- The only part of a suction pool cleaner that should touch the vinyl liner. It lets water and debris in, and must never seal to the floor.
- Datum: floor under the dome's axis; y toward the hose, the way of travel.
- It holds onto a rigid dome rim, 154 mm across, from z 14 up; keep below z 18.2. Two tabs, 15 mm wide and reaching radius 80.3, stand 27° either side of the tail.
- From below comes a plate, 168 mm across, z 8.5 to 11.5. Suction lifts it; seal its edge. An upright wall on it, 148.3 mm across, passes through the ring into the dome.
- The plate's two clips hang in notches in its edge, 32 mm wide, and end in finger tabs at x ±75, down to z 3. A fingertip must reach them.
- The inlet above is 32 mm across. Stones to 6 mm must get in, and air must get out as it sinks.
- Load: 9 N standing dry. Chlorine, sun. The owner can pull it off.
- 50,000 a year.

Soft contact and a hold without fasteners both ask for an elastic material, so the ring is moulded in TPU. Its bore is 0.8 mm a side under the rim, about 1 % stretch, and two notches take the tabs, so its wide lip faces the hose.

Between rim and plate lies a ledge 2.2 mm thick. Suction lifts the plate's edge 0.3 mm onto it, which closes the joint except at the finger tabs.

Water enters mainly by two side gates and two in the lip, all up to 8 mm high. Together they open about 1,250 mm², more than the inlet's 804 mm², and pass a 6 mm stone. Five low gates, 2.2 to 3.5 mm high, interrupt the tail, so no unbroken edge can seal to the liner. A narrow gate in the lip's middle reaches up to the hollow's roof and lets air out.

Hollows beside the two finger tabs give a fingertip room. They cut through the ledge over 34 mm a side, where the plate is notched too, so the ring does not seal the edge there: some water gets past the inlet through the gap between the plate's wall and the dome, up to about 1 mm wide. That misses the sealed edge. A whole ledge would not cure it, as the notches reach further in than the ring's bore: the plate needs a soft strip on the rim of the hood over each clip, down to the ledge on both sides, that closes the gap against the dome. The lip reaches 109 mm ahead of the axis.

The model, in CadQuery:

```python
"""Foot ring."""

import math
import cadquery as cq

WALL = 2.5
LOW_DRAFT = math.tan(math.radians(0.6))
PLAY = 0.2
DOME_R = 77
RIM_Z = 14
DOME_IN = DOME_R - WALL
TAB_ANGLE = -63
TAB_W = 15
TAB_R = 80.3
FOOT_R, FOOT_H, FOOT_WALL, LEDGE_Z = 90, 18, 4.5, 11.8
FOOT_GRIP = 0.8  # it is stretched onto the dome, and the base plate traps its ledge
EDGE_Z, SOLE_R = 9, 88.5
RIDGES = [(83.5, FOOT_H), (86.2, 16.5), (88, 14.3), (89.2, 11.8), (FOOT_R, EDGE_Z)]
TERRACE_Y, TERRACE_R = 5, 86
LIP_Y, LIP_R, LIP_SOLE_R, LIP_EDGE_Z, LIP_TOP_Z, LIP_END_R = 9, 100, 99.6, 14.5, 17, 3
LIP_PLAN = [(-84, -5), (84, -5), (106, 11), (106, 120), (-106, 120), (-106, 11)]  # trims the lip's ends
SIDE_GATE = [(-42, 0), (-30, 7.5), (14, 8), (28, 0)]  # water, and a finger for the clip
TAIL_GATES = [(0, 18, 3.5), (15, 3.5, 2.2), (22, 3.5, 2.2)]  # x, width, height
LIP_GATE_ANGLE, LIP_GATE_W, LIP_GATE_H = 28, 24, 8
AIR_GATE_W, FINGER_R = 6, 87  # a narrow gate in the lip's middle, up to the roof, lets the air out; a fingertip has room beside each clip
WELL_W = 32


def turned(profile, rounds=()):
    """A solid of revolution about z from its corners (r, z); rounds: (corner, radius)."""
    section = cq.Sketch().polygon([*profile, profile[0]])
    for corner, radius in rounds:
        nearest = cq.selectors.NearestToPointSelector(profile[corner])
        section = section.reset().vertices(nearest).fillet(radius)
    return cq.Workplane("XZ").placeSketch(section).revolve(360, (0, 0, 0), (0, 1, 0))


def prism(plane, corners, amount, both=False):
    """A polygon on a plane, extruded along the plane's normal."""
    return cq.Workplane(plane).polyline(corners).close().extrude(amount, both=both)


def both_sides(half):
    return half.union(half.mirror("YZ"))


def notch(play):
    """The notch in the foot ring for the right tab of the dome's rim."""
    half, r = TAB_W / 2 + play, TAB_R + play
    return (
        cq.Workplane("XY", origin=(0, 0, RIM_Z + 0.3))
        .polyline([(DOME_IN, -half), (r, -half), (r, half), (DOME_IN, half)])
        .close()
        .extrude(FOOT_H, taper=-1)
        .rotate((0, 0, 0), (0, 0, 1), TAB_ANGLE)
    )


def lip():
    """The foot ring's wider lip on the hose side."""
    disc = turned(
        [(0, 0), (LIP_SOLE_R, 0), (LIP_R, EDGE_Z), (LIP_R - 0.4, LIP_EDGE_Z), (TERRACE_R - 2, LIP_TOP_Z), (0, LIP_TOP_Z)],
        rounds=[(3, 4)],
    )

    def at_end(edge):
        middle = edge.positionAt(0.5)
        return middle.y < LIP_Y and abs(middle.x) > TERRACE_R and middle.z > EDGE_Z + 0.5

    return (
        cq.Workplane("XY", origin=(0, 0, EDGE_Z))
        .polyline(LIP_PLAN)
        .close()
        .extrude(FOOT_H, taper=25)
        .mirror("XY", (0, 0, EDGE_Z), union=True)
        .intersect(disc.translate((0, LIP_Y, 0)))
        .edges()
        .filter(at_end)
        .fillet(LIP_END_R)
    )


def foot_skin():
    section = (
        cq.Workplane("XZ")
        .moveTo(SOLE_R, 0)
        .lineTo(0, 0)
        .lineTo(0, FOOT_H)
        .lineTo(*RIDGES[0])
    )
    for ridge in RIDGES[1:]:
        section = section.sagittaArc(ridge, 0.25)
    skin = section.close().revolve(360, (0, 0, 0), (0, 1, 0))
    terrace = turned([(0, 10), (TERRACE_R + 0.6, 10), (TERRACE_R, FOOT_H), (0, FOOT_H)], rounds=[(2, 1.2)])
    return skin.union(terrace.translate((0, TERRACE_Y, 0))).union(lip())


def foot_underside():
    """The recess for the base plate, the hollow in the lip, the gates that let water and dirt in, and the room for a finger at each clip."""
    outer = SOLE_R - 2.7

    def gate(x, w, h):
        return [(x - w / 2 - h / 2, -1), (x + w / 2 + h / 2, -1), (x + w / 2 - h / 2, h), (x - w / 2 + h / 2, h)]

    gates = prism("YZ", [(SIDE_GATE[0][0], -1), *SIDE_GATE, (SIDE_GATE[-1][0], -1)], LIP_R + 5, True)
    for x, w, h in TAIL_GATES:
        for side in (1, -1) if x else (1,):
            gates = gates.union(prism("XZ", gate(side * x, w, h), FOOT_R + 5))
    for side in (1, -1):
        lip_gate = prism("XZ", gate(0, LIP_GATE_W, LIP_GATE_H), -LIP_R - 15)
        gates = gates.union(lip_gate.rotate((0, 0, 0), (0, 0, 1), side * LIP_GATE_ANGLE))
    air_gate = [(-AIR_GATE_W / 2 - 0.5, -1), (AIR_GATE_W / 2 + 0.5, -1), (AIR_GATE_W / 2, LEDGE_Z - 0.3), (-AIR_GATE_W / 2, LEDGE_Z - 0.3)]
    gates = gates.union(prism("XZ", air_gate, -LIP_R - 15))
    gates = gates.cut(cq.Workplane("XY").cylinder(2 * FOOT_H, outer - 2))

    finger = turned(
        [(0, 0), (FINGER_R, 0), (FINGER_R - 0.3, LEDGE_Z - 0.5), (FINGER_R - 3, RIM_Z + PLAY), (0, RIM_Z + PLAY)]
    ).intersect(tapered(WELL_W / 2 + 1, 0, FOOT_H))

    lip_hollow = turned(
        [(0, 0), (LIP_SOLE_R - 3.2, 0), (LIP_SOLE_R - 3.5, LIP_EDGE_Z - 3.5), (TERRACE_R - 2, LEDGE_Z), (0, LEDGE_Z)],
        rounds=[(2, 1.5)],
    ).translate((0, LIP_Y, 0))
    core = turned([(0, -FOOT_H), (SOLE_R - 0.4, -FOOT_H), (SOLE_R + 0.4, FOOT_H), (0, FOOT_H)])
    plan = (
        cq.Workplane("XY")
        .polyline([(x, y + FOOT_WALL + 1) for x, y in LIP_PLAN])
        .close()
        .extrude(FOOT_H, taper=2)
    )
    recess = turned([(0, -1), (outer, -1), (outer - 0.3, LEDGE_Z), (0, LEDGE_Z)], rounds=[(2, 1)])
    return (
        lip_hollow.cut(core)
        .intersect(plan)
        .union(recess)
        .union(gates)
        .union(finger)
        .union(finger.mirror("YZ"))
    )


def tapered(half, low, high):
    """A slab along x, half wide at z = low, that narrows upward for draft."""
    top = half - (high - low) * LOW_DRAFT
    return prism("YZ", [(-half, low), (half, low), (top, high), (-top, high)], FOOT_R)


dome = turned(
    [
        (0, 0),
        (DOME_IN, 0),
        (DOME_IN + 0.1, RIM_Z),
        (DOME_R - FOOT_GRIP - 0.15, RIM_Z),
        (DOME_R - FOOT_GRIP, FOOT_H - 1.2),
        (DOME_R + 0.7, FOOT_H),
        (DOME_R + 0.7, FOOT_H + 1),
        (0, FOOT_H + 1),
    ]
)

result = foot_skin().cut(foot_underside()).cut(dome).cut(both_sides(notch(PLAY)))
```
